Four cables, each 1.8 mm in diameter, run side by side over the edge of a camera gimbal's mounting plate and on to its turning joints. As the gimbal yaws 100° each way they twist and tug with less than 1 N, and that tug must not reach the plugs. Design the piece that holds them. Datum: the yaw axis and the plate's top face (z 0). The cables lie along y, centred on x 0. The plate is solid under them from y 15.1 to y 19; inside that is an opening. M3 threads are available at x ±21, y 15, for button-head screws with 5.7 mm heads. They are in the rubber dampers under the plate, which is 2 mm thick there, and the same screws hold the plate to these dampers. It sits inside the drone's nose, out of the rain. 200 a year.

A flat bar across both threads does the job: 7 mm wide, 3 mm thick, with round ends and two 3.2 mm holes. The width covers the screw heads. At this volume sintered PA12 needs no tool, and it is softer on cable jackets than metal.

The underside has one shared channel, 8.6 mm wide for 7.2 mm of cable. It is 1.4 mm deep, so the cables stand 0.4 mm proud and are squeezed when the bar is screwed down. 1.6 mm of nylon remains above them.

The bar meets the plate on both sides of the channel, so the channel's depth limits the squeeze, however hard the screws are tightened. But sintering can leave that depth 0.2 mm out either way, so the squeeze is anything from 0.2 to 0.6 mm. With a channel 1.6 mm deep it would be anything from 0.4 mm to none, and the loosest bars wouldn't hold the cables. The width allows for the tightest bars: a cable pressed down to 1.2 mm spreads to 2.14 mm, and four of them to just under 8.6 mm. The screws are 42 mm apart, so the bar also bows up over the cables, by about 0.02 mm for each newton with which they push back, and the true squeeze is smaller by that much.

The cables are gripped only where the plate lies under the bar, from y 15.1 to y 18.5, which is 3.4 mm. Whether that holds a tug of 1 N needs a pull test, on a bar with the least squeeze.

The model, in FreeCAD:

```python
"""Cable clamp."""

import FreeCAD as App
import Part
from FreeCAD import Vector

SIDES = (1, -1)
CLEAR = {1.6: 1.8, 2: 2.2, 2.5: 2.7, 3: 3.2}


def both(*points):
    """Each point and its mirror image across the centre plane."""
    return [(side * p[0], *p[1:]) for p in points for side in SIDES]


def square(width, depth, centre=(0, 0)):
    return both((width / 2, centre[1] - depth / 2), (width / 2, centre[1] + depth / 2))


CLAMP_T = 3
POD_CABLE = 1.8
EARS = square(42, 30)


def slot(width, start, end):
    """A slot with round ends along the points."""
    start, end = Vector(*start, 0), Vector(*end, 0)
    along = (end - start).normalize() * (width / 2)
    side = Vector(along.y, -along.x, 0)
    return Part.Face(Part.Wire([
        Part.LineSegment(start + side, end + side).toShape(),
        Part.Arc(end + side, end + along, end - side).toShape(),
        Part.LineSegment(end - side, start - side).toShape(),
        Part.Arc(start - side, start - along, start + side).toShape(),
    ]))


def make_cable_clamp():
    """Holds the pod's four cables on the rear edge of the gimbal mount."""
    clamp = slot(7, *EARS[2:]).extrude(Vector(0, 0, CLAMP_T))
    for x, y in EARS[2:]:
        clamp = clamp.cut(Part.makeCylinder(CLEAR[3] / 2, CLAMP_T, Vector(x, y, 0)))
    # The channel squeezes the cables by 0.4, give or take 0.2 for sintering, and leaves them room to spread
    half = 2 * POD_CABLE + 0.7
    channel = Part.makeBox(2 * half, 2 * EARS[2][1], POD_CABLE - 0.4, Vector(-half, 0, 0))
    return clamp.cut(channel)


result = make_cable_clamp()
Part.show(result)
```
